- Left and front wall of a vehicle's lift-off hood.
- Datum: vehicle centre on the floor, x forward, y left. It joins the hood's other wall at x -535 (left) and y -370 (front), and the deck's underside at z 518. Outside: 1,300 x 1,000, corners R100.
- Frame 4 mm inside that outline; M5 screws on the left at (x, z) ±470, 206 and ±341, 54.
- Ahead of x 500 a lidar needs free sight below z 228.
- Both faces: a 600 x 216 hatch centred at x/y 0, z 378, and a 22 mm emergency stop at z 400 (x -365; y -335).
- Left: keys at x -400 and -480, z 262; pulls at x ±478, z 452, with M4 screws on 74 x 42 and a 52 x 28 paddle centred 6 mm lower.
- Corner lamp: 39 high, centred at z 404, 5 mm past the bend.
- Lifted by the pulls. 100 a year.

The wall is long but has only one corner, so it can be one sheet: about 2.0 m of 1.5 mm DC01, laser-cut with all its openings and rolled once to R100. That leaves 2.5 mm to the frame, room for the hood to slide down.

The lower edge does three jobs. Along the side it hangs to z 45 and takes the lower screws. It rises, 20° off the vertical, to z 197 toward both ends, with 25 mm rounds where it turns. Ahead of x 500 it steps up to 228 for the lidar.

The frame's screws get 7 mm holes for M5, so a welded frame and a welded hood still meet. The hatch openings leave 1 mm all round. The stops have 22.3 mm holes, and the keys 24 mm. Each pull has a 54 x 30 mm opening and four 4.5 mm holes. The lamp's slot runs round the bend and 5 mm onto the flat at both ends, well away from both joints.

CAD program (CadQuery, mm):

```python
"""Hood side."""

import math
import cadquery as cq

CLEARANCE = {3: 3.4, 4: 4.5, 5: 5.5, 6: 6.6, 8: 9, 10: 11}
HOOD_HOLE = 7
LENGTH, WIDTH, CORNER = 1300, 1000, 100
SILL_Z = 197
DECK_Z = 520
SKIN, DECK_T = 1.5, 2
HOOD_LOW, HOOD_FOOT, HOOD_ROUND, SLANT = 45, 362, 25, 20  # the hood's side flap and the lean of its edges
SLOT_X, SLOT_TOP = 500, 228  # the lidar's slot round the front
HOOD_SCREWS = [(470, 206), (341, 54)]  # x each way, z
SEAM_X, SEAM_Y = -535, -370  # in the left side and in the front, welded and ground flush
PANEL_GAP = 1
HATCH = (600, 216)
HATCH_Z = 378
LAMP_Z = 404
LAMP_H = 39
LAMP_RUN = 5
HANDLE_X = 478
HANDLE_Z = 452
HANDLE_HOLES = (74, 42)
PADDLE, PADDLE_DROP = (52, 28), 6
STOP_X, STOP_Y, STOP_Z, STOP_HOLE = -365, -335, 400, 22.3  # emergency stops in the left side and in the front
ISOLATOR_X = -400
RELEASE_X = -480
KEYS_Z = 262
KEY_WAY = 24
SIDES = (1, -1)
QUARTERS = [(1, 1), (-1, 1), (-1, -1), (1, -1)]


def grid(along, across):
    return [(sx * along / 2, sy * across / 2) for sx, sy in QUARTERS]


def moved(points, x, y):
    return [(u + x, v + y) for u, v in points]


def holes(plane, points, diameter, depth):
    """Cutter for round holes."""
    return cq.Workplane(plane).pushPoints(points).circle(diameter / 2).extrude(depth)


def windows(plane, points, width, height, radius, depth):
    """Cutter for openings with round corners."""
    blocks = cq.Workplane(plane).pushPoints(points).rect(width, height).extrude(depth)
    along = cq.selectors.ParallelDirSelector(cq.Plane.named(plane).zDir)
    return blocks.edges(along).fillet(radius)


def both_ways(points):
    return [(s * x, z) for x, z in points for s in SIDES]


def slanted(foot, low, high):
    return foot + (high - low) * math.tan(math.radians(SLANT))


def hatch_opening(plane, depth):
    return windows(plane, [(0, HATCH_Z)], HATCH[0] + 2 * PANEL_GAP, HATCH[1] + 2 * PANEL_GAP, 5 + PANEL_GAP, depth)


knee, end = slanted(HOOD_FOOT, HOOD_LOW, SILL_Z), LENGTH / 2 + 10
view = (
    cq.Workplane("XZ")
    .polyline([
        (-end, SILL_Z), (-knee, SILL_Z), (-HOOD_FOOT, HOOD_LOW), (HOOD_FOOT, HOOD_LOW), (knee, SILL_Z),
        (SLOT_X, SILL_Z), (SLOT_X, SLOT_TOP), (end, SLOT_TOP), (end, DECK_Z), (-end, DECK_Z),
    ])
    .close()
    .extrude(WIDTH, both=True)
    .edges("|Y")
    .filter(lambda e: abs(e.Center().x) < knee + 1)
    .fillet(HOOD_ROUND)
)
plan = (
    cq.Workplane("XY")
    .polyline([(SEAM_X, 0), (0, 0), (0, SEAM_Y), (LENGTH, SEAM_Y), (LENGTH, WIDTH), (SEAM_X, WIDTH)])
    .close()
    .extrude(DECK_Z)
)

hood = (
    cq.Workplane("XY", origin=(0, 0, HOOD_LOW))
    .rect(LENGTH, WIDTH)
    .extrude(DECK_Z - DECK_T - HOOD_LOW)
    .edges("|Z")
    .fillet(CORNER)
    .faces("|Z")
    .shell(-SKIN)
    .intersect(view)
    .intersect(plan)
)

# left side: screws, handles, hatch, emergency stop, and the keys of isolator and brake release
hood = hood.cut(holes("XZ", both_ways(HOOD_SCREWS), HOOD_HOLE, -WIDTH))
for x in (-HANDLE_X, HANDLE_X):
    hood = hood.cut(windows("XZ", [(x, HANDLE_Z - PADDLE_DROP)], PADDLE[0] + 2, PADDLE[1] + 2, 2, -WIDTH))
    hood = hood.cut(holes("XZ", moved(grid(*HANDLE_HOLES), x, HANDLE_Z), CLEARANCE[4], -WIDTH))
hood = (
    hood.cut(hatch_opening("XZ", -WIDTH))
    .cut(holes("XZ", [(STOP_X, STOP_Z)], STOP_HOLE, -WIDTH))
    .cut(holes("XZ", [(ISOLATOR_X, KEYS_Z), (RELEASE_X, KEYS_Z)], KEY_WAY, -WIDTH))
)

# front: hatch and emergency stop
hood = hood.cut(hatch_opening("YZ", LENGTH)).cut(holes("YZ", [(STOP_Y, STOP_Z)], STOP_HOLE, LENGTH))

# lamp round the corner
lamp = cq.Workplane("XY", origin=(LENGTH / 2, WIDTH / 2, LAMP_Z)).box(
    2 * (CORNER + LAMP_RUN), 2 * (CORNER + LAMP_RUN), LAMP_H
)
result = hood.cut(lamp)
```
